This is the top shell of a small show drone, over its circuit boards and antennas. Datum: rim plane z 0, x right, y rearward, in mm.

- Fits over a tray that rises to z 2.2, with corners at (±18.2, −50.5), (±42.3, −19.5), (±42.3, 42.3) and (±32.7, 51.9). Arm roots lie just below z 0.
- M2.5 screws come up through tray seats at z 2.5: (±12.5, −46.5) and (±26, 47).
- Holds a 60 mm square antenna plate, top at z 15.3, M2.5 holes at x ±26, y −29 and 23. The antenna reaches z 22.1.
- A battery hump, 24.8 wide and up to z 1.8, slides out under the tail.
- Left wall: USB-C passage 13.2 × 7.4 at y 18, z 10.1. Its dust cap has a flap 6 × 1, y 5.4 to 31.6, and a Ø2 tether at y 29.1.
- Blade tips sweep 65 about (±102, ±85).
- Passes satellite, 868 MHz and 2.4 GHz signals; sheds rain; takes 50 N from a hand.
- 400 yearly.

Radio decides the material: no metal, no carbon, and no filler. Unfilled ASA also stands sun, and moulding gives a closed roof.

The plan follows the tray with 0.3 mm of play outside it, 1.5 mm at the nose, and a 1.2 mm wall. All sides lean in 1.5° for release. At 24 mm high, the roof's inside is 0.7 mm above the antenna. A hard press will therefore reach the antenna, whose plate hangs from four bosses on the same roof; 50 N needs a test.

Nothing pierces the top. Four cored bosses come down to z 2.5, where heat-set inserts take the screws from below, and a rib ties each to the nearest wall. A notch 26.4 wide and 2.6 high lets the battery's hump out.

The port needs the mould's only slide. The dust cap's flap lies in a recess 1 mm deep, which would leave 0.2 mm of wall, so the wall is thickened behind it up to the roof. The recess runs on 4 mm past the pull tab for a fingernail.

The part in CadQuery (millimetres):

```python
"""Cover."""

import math
import cadquery as cq

DRAFT, WALL_DRAFT, COVER_DRAFT, SHUT_DRAFT, SKIN, PLAY, FIT = 0.5, 1, 1.5, 4, 1.1, 0.3, 0.2
WALL_SLOPE, COVER_SLOPE = (math.tan(math.radians(angle)) for angle in (WALL_DRAFT, COVER_DRAFT))
PAD_Z = 64
CORNERS = [(-1, 1), (1, 1), (1, -1), (-1, -1)]
POD_T = 4
ARM_Z = PAD_Z - POD_T  # height of the arms' axes and the tray's underside above the ground
STEM_D = 2
HALF_W, NOSE, TAIL = 43.8, -53.2, 53.4
NOSE_HALF, SHOULDER, TAIL_CHAMFER, CORNER_R, TOP_EDGE = 18, -20, 10.5, 3.5, 1
RIM_Z, TOP_Z = 69, 93
COVER_WALL = 1.2
COVER_SCREWS = [(-12.5, -46.5), (12.5, -46.5), (-26, 47), (26, 47)]
SEAT_H = 2.5
BAY_H = 26.6
BAY_PLAY = 0.4
BAY_Z = ARM_Z - BAY_H
INSERT_D = 3.5
INSERT_SEAT = 2.8
BOSS_D = 7
BOARD_T = 1.6
ESC_Z = RIM_Z
POST_H = 4
NECK_H = 4.2
POST_Z = ESC_Z + BOARD_T
FC_Z = POST_Z + POST_H + (NECK_H - BOARD_T) / 2
USB_Y = 18
USB_W = 13.2
USB_H = 7.4
USB_Z = FC_Z + BOARD_T + 1.6
FLAP_W, FLAP_T, FLAP_TAB, FLAP_STRAP, NAIL_L, FLAP_BACK, BEAD_W = 6, 1, 6, 7, 4, 1.1, 9.6  # the port cap's pull tab and tether, the wall behind them, and its bead
PORT_X = (USB_Z - RIM_Z) * COVER_SLOPE - HALF_W
PLANE_T = 0.5
PLANE_Y = -3
PLANE_Z = 83.8
PLANE_PITCH = 52
PLANE_SCREWS = [(x * PLANE_PITCH / 2, y * PLANE_PITCH / 2) for x, y in CORNERS]
CASE_WALL = 1.2
PLUG_FLOAT = 0.4
KEEPER_W = 21
HUMP_HALF = KEEPER_W / 2 + PLUG_FLOAT + CASE_WALL + PLAY
HUMP_H = ESC_Z + PLUG_FLOAT + CASE_WALL + FIT - BAY_Z
TUNNEL_HALF, TUNNEL_TOP = HUMP_HALF + 2 * PLAY, BAY_Z + HUMP_H + 2 * BAY_PLAY


def under(z):
    """A level plane that faces down; its y is the craft's y, and its x points left."""
    return cq.Plane(origin=(0, 0, z), xDir=(-1, 0, 0), normal=(0, 0, -1))


def both_sides(points):
    """A closed outline from its right half."""
    return [*points, *[(-x, y) for x, y in reversed(points)]]


def cover_outline(inset=0.0):
    """The eight-sided plan, set in by inset."""
    points = both_sides([(NOSE_HALF, NOSE), (HALF_W, SHOULDER), (HALF_W, TAIL - TAIL_CHAMFER), (HALF_W - TAIL_CHAMFER, TAIL)])
    plan = cq.Wire.makePolygon([cq.Vector(x, y, 0) for x, y in points], close=True)
    if inset:
        plan = plan.offset2D(-inset, "intersection")[0]
    plan = plan.fillet2D(CORNER_R - inset, plan.Vertices())
    return cq.Workplane("XY").add(plan).toPending()


def insert_hole(depth):
    """Up from its mouth: the straight seat of a heat-set insert, and a tapered pin that cores the rest of its boss."""
    tip_r = INSERT_D / 2 - (depth - INSERT_SEAT) * WALL_SLOPE
    return (
        cq.Workplane("XZ")
        .polyline([(0, 0), (INSERT_D / 2, 0), (INSERT_D / 2, INSERT_SEAT), (tip_r, depth), (0, depth)])
        .close()
        .revolve(360, (0, 0, 0), (0, 1, 0))
    )


def service_port():
    """The opening in the cover's left wall, the recess for its cap's tab and tether with room for a fingernail, and the tether's hole."""
    outside = cq.Plane(origin=(PORT_X - 1, USB_Y, USB_Z - RIM_Z), xDir=(0, 1, 0), normal=(1, 0, 0))
    through = 1 + FLAP_T + FLAP_BACK + 0.2
    recess = (
        cq.Workplane(outside)
        .center((FLAP_STRAP - FLAP_TAB - NAIL_L) / 2, 0)
        .rect(USB_W + FLAP_TAB + NAIL_L + FLAP_STRAP + 2 * PLAY, FLAP_W + 2 * PLAY)
        .extrude(1 + FLAP_T)
        .edges("|X")
        .fillet(2)
    )
    opening = cq.Workplane(outside).rect(USB_W, USB_H).extrude(through).edges("|X").fillet(2.5)
    tether = cq.Workplane(outside).center(USB_W / 2 + FLAP_STRAP - 2.5, 0).circle(STEM_D / 2).extrude(through)
    return recess.union(opening).union(tether)


def hump_notch():
    """In the cover's rim, over the hump of the battery's plug."""
    return (
        cq.Workplane("XY")
        .center(0, TAIL)
        .rect(2 * (TUNNEL_HALF + FIT), 4 * COVER_WALL)
        .extrude(TUNNEL_TOP - RIM_Z, taper=SHUT_DRAFT)
    )


height, boss_r = TOP_Z - RIM_Z, BOSS_D / 2 - 0.2
roof, back_z, plane_z = height - COVER_WALL, USB_Z - RIM_Z - FLAP_W / 2 - 1.5, PLANE_Z + PLANE_T - RIM_Z
room = cover_outline(COVER_WALL).extrude(roof, taper=COVER_DRAFT).faces(">Z").edges().fillet(COVER_WALL / 2)
cover = cover_outline().extrude(height, taper=COVER_DRAFT).faces(">Z").edges().fillet(TOP_EDGE).cut(room)
cover = cover.newObject(cover.faces("<Z").val().innerWires()[0].Edges()).chamfer(0.3)

# Cored bosses for its own screws, each tied to the wall by a rib, and bosses for the antenna's ground plane
for x, y in COVER_SCREWS:
    end = TAIL - 0.9 if y > 0 else NOSE + 0.9
    boss = cq.Workplane(under(roof + 0.3)).pushPoints([(-x, y)]).circle(boss_r + 0.2).extrude(roof + 0.3 - SEAT_H, taper=DRAFT)
    rib = (
        cq.Workplane(under(roof + 0.3))
        .pushPoints([(-x, (y + end) / 2)])
        .rect(SKIN, abs(end - y))
        .extrude(roof + 0.3 - SEAT_H, taper=DRAFT)
    )
    cover = cover.union(boss.union(rib)).cut(insert_hole(roof - SEAT_H).translate((x, y, SEAT_H)))
for x, y in PLANE_SCREWS:
    place = (x, PLANE_Y + y, plane_z)
    boss = cq.Solid.makeCone(boss_r, boss_r + (roof - plane_z) * COVER_SLOPE, roof - plane_z, pnt=cq.Vector(*place))
    cover = cover.union(cq.Workplane(obj=boss)).cut(insert_hole(roof - plane_z).translate(place))
cover = cover.cut(hump_notch())

# The service port; the wall is thicker behind its recess, from there up to the roof
back_x, back_w = -PORT_X - FLAP_T - FLAP_BACK - 0.1, FLAP_BACK + 0.3
back = (
    cq.Sketch()
    .push([(back_x + back_w / 2, USB_Y + (FLAP_STRAP - FLAP_TAB - NAIL_L) / 2)])
    .rect(back_w, USB_W + FLAP_STRAP + FLAP_TAB + NAIL_L + 3)
    .reset()
    .push([(back_x, USB_Y)])
    .rect(4 * FLAP_BACK, BEAD_W + 2 * FIT, mode="s")
    .reset()
)
cover = cover.union(cq.Workplane(under(roof + 0.3)).placeSketch(back).extrude(roof + 0.3 - back_z, taper=DRAFT))
cover = cover.cut(service_port())

result = cover
```
